A picking robot's hollow base is closed on top by a screwed lid. This part keeps dust out of the joint.

- The lid's outline is a circle of radius 420 mm, less three notches 120° apart. Each notch is 209 mm wide at the rim, narrows to 65 mm, and ends 193.5 mm from the centre. Corners have a radius of 8 mm.
- The ledge below it is only about 9 mm wide, measured in from the lid's edge, apart from the screw bosses.
- There are 15 M4 screws: four in each lobe on radius 411 mm, at 14° and 39° either side of its middle, and one behind each notch, 184 mm from the centre.
- A spacer sleeve on each screw, 7 mm across and 2 mm high, sets the closed gap.
- IP40, dry hall, up to 40 °C. The lid comes off for service.
- 150 a year.

The joint has to keep out dust, not water, and gets reopened, so a flat strip of closed-cell foam is enough. It is laser cut in one piece, which leaves no butt joints and needs no cutting die. The foam must be free of chlorine, such as EPDM: neoprene and PVC foams give off hydrogen chloride under the laser.

The sheet is 3 mm thick. The 2 mm spacers stop the squeeze at a third, however hard the screws are tightened.

The outer edge follows the lid. The strip is 18 mm wide, twice the ledge, because it has to run round the screws: an 8 mm hole clears each 7 mm spacer, and about 5 mm of foam remains on either side of it. A strip as narrow as the ledge would end at the screws' centres and leave every hole open to the inside. The part that overhangs the ledge hangs free inside the base and does no harm.

The part in CadQuery (millimetres):

```python
"""Lid gasket."""

import cadquery as cq
from math import cos, radians, sin, sqrt, tan

ARM_TURNS = (0, 120, 240)
DRAFT = 1.5
SLOPE = tan(radians(DRAFT))


def polar(r, angle):
    return r * cos(radians(angle)), r * sin(radians(angle))


def thrice(points):
    """The points of the rear sector, repeated for all three arms."""
    return [(x * cos(a) - y * sin(a), x * sin(a) + y * cos(a)) for a in map(radians, ARM_TURNS) for x, y in points]


BASE_H = 172
BASE_TOP_R = 426
MOUTH, THROAT, BAY_R, CHEEK_R, BAY_Y = 103, 31, 60, 40, 322  # half widths and radii of an arm's notch
THROAT_Y = BAY_Y - sqrt((BAY_R + CHEEK_R) ** 2 - (THROAT + CHEEK_R - MOUTH + BAY_R) ** 2)
LOBE = 30
RIM = 5
BOSS_R = 411
BOSS_ANGLES = (-39, -14, 14, 39)
THROAT_BOSS = 184
LID_HOLES = thrice([*(polar(BOSS_R, LOBE + a) for a in BOSS_ANGLES), (0, THROAT_BOSS)])
LID_GAP = 1
SHEET_R = 8
GASKET_T = 3
GASKET_W = 18
SPACER_D = 7


def notch(grow):
    """The funnel that an arm rises into, wider all round by grow."""
    bay, cheek = cq.Vector(MOUTH - BAY_R, BAY_Y), cq.Vector(THROAT + CHEEK_R, THROAT_Y)
    turn = bay + (cheek - bay).normalized() * (BAY_R + grow)
    mouth, throat = MOUTH + grow, THROAT + grow
    return (
        cq.Workplane("XY")
        .moveTo(mouth, 500)
        .lineTo(mouth, BAY_Y)
        .tangentArcPoint((turn.x, turn.y), relative=False)
        .tangentArcPoint((throat, THROAT_Y), relative=False)
        .threePointArc((0, THROAT_Y - throat), (-throat, THROAT_Y))
        .tangentArcPoint((-turn.x, turn.y), relative=False)
        .tangentArcPoint((-mouth, BAY_Y), relative=False)
        .lineTo(-mouth, 500)
        .close()
        .extrude(GASKET_T)
    )


def top_outline(inset, corner):
    """The three-lobed top of the base, set in from its edge."""
    radius = BASE_TOP_R - inset
    plan = cq.Workplane("XY").transformed(rotate=(0, 0, 90)).circle(radius).extrude(GASKET_T)
    funnel = notch(inset - BASE_H * SLOPE)
    for turn in ARM_TURNS:
        plan = plan.cut(funnel.rotate((0, 0, 0), (0, 0, 1), turn))
    return (
        plan.edges("|Z")
        .filter(lambda e: sqrt(e.Center().x ** 2 + e.Center().y ** 2) > radius - 1)
        .fillet(corner)
    )


holes = cq.Workplane("XY").pushPoints(LID_HOLES).circle((SPACER_D + 1) / 2).extrude(GASKET_T)

result = (
    top_outline(RIM + LID_GAP, SHEET_R)
    .cut(top_outline(RIM + LID_GAP + GASKET_W, SHEET_R))
    .cut(holes)
)
```
